A thrust bearing, 25 × 37 × 7 mm, has to be locked on the M24 × 1 thread of a hollow motor rotor that runs at 3,000 rpm, and must come off again at the bench. Taking the bearing's outer face as z = 0, the rotor's thread runs from z = 1.6 to 7; the inner ring is 28.8 mm across, the shield and outer ring beside it stand still, and the cap around leaves a room 33.2 mm in diameter and 6.6 mm long. An end-stop blow presses the inner ring against the lock ring with 1.2 kN, and 1,600 are needed a year.

Only the inner ring may be touched. The bearing face is therefore 28.6 mm across, just inside the ring's 28.8 mm, and a 45° cone leads from it to the 31 mm outside, away from the still shield.

The ring is turned from free-cutting steel 11SMnPb30 and blackened. Face and thread are cut in one chucking, because a face out of square would tilt the bearing.

It is 6 mm wide, which leaves 0.6 mm to the end of the room. The thread engages over 4.4 mm. With half of that length as metal, 1.2 kN shears it at 1,200 / (π × 24 × 2.2) = 7 MPa.

The ring is tightened from the end. Four notches, 1.5 mm deep and 2.8 mm long, take a pin socket. They leave 2 mm of metal over the thread and stop short of the bearing face.

Nothing in the ring's shape keeps it from unscrewing as the rotor starts and stops. It is therefore set with removable thread locker, put on the thread only and kept out of the bearing, and the same socket takes it off again.

The part in build123d (millimetres):

```python
"""Lock ring."""

from build123d import *

EDGE = 0.3
LOCK_THREAD = 24
LOCK_OD, LOCK_W, LOCK_FACE_D, LOCK_SLOT_W, LOCK_SLOT, LOCK_NOTCH_L = 31, 6, 28.6, 4, 1.5, 2.8


def chamfered(corners):
    """Points (diameter, z) of a profile whose corners are (diameter, z) or (diameter, z, chamfer)."""
    points = []
    for k, (d, z, *size) in enumerate(corners):
        for other in (corners[k - 1], corners[(k + 1) % len(corners)]) if size else ():
            way = Vector((other[0] - d) / 2, other[1] - z).normalized() * size[0]
            points.append((d + 2 * way.X, z + way.Y))
        if not size:
            points.append((d, z))
    return points


def section(*corners):
    """Half section of a round feature, to be revolved about z."""
    with BuildSketch(Plane.XZ) as face:
        with BuildLine():
            Polyline([(d / 2, z) for d, z in chamfered(corners)], close=True)
        make_face()
    return face.sketch


def lock_profile():
    return [(LOCK_THREAD, 0), (LOCK_FACE_D, 0), (LOCK_OD, (LOCK_OD - LOCK_FACE_D) / 2), (LOCK_OD, LOCK_W, EDGE), (LOCK_THREAD, LOCK_W)]


with BuildPart() as ring:
    revolve(section(*lock_profile()), Axis.Z)
    with Locations((0, 0, LOCK_W)):
        with PolarLocations(LOCK_OD / 2 - LOCK_SLOT + LOCK_SLOT_W / 2, 4):
            Hole(LOCK_SLOT_W / 2, LOCK_NOTCH_L)  # notches for a pin socket

result = ring.part
```
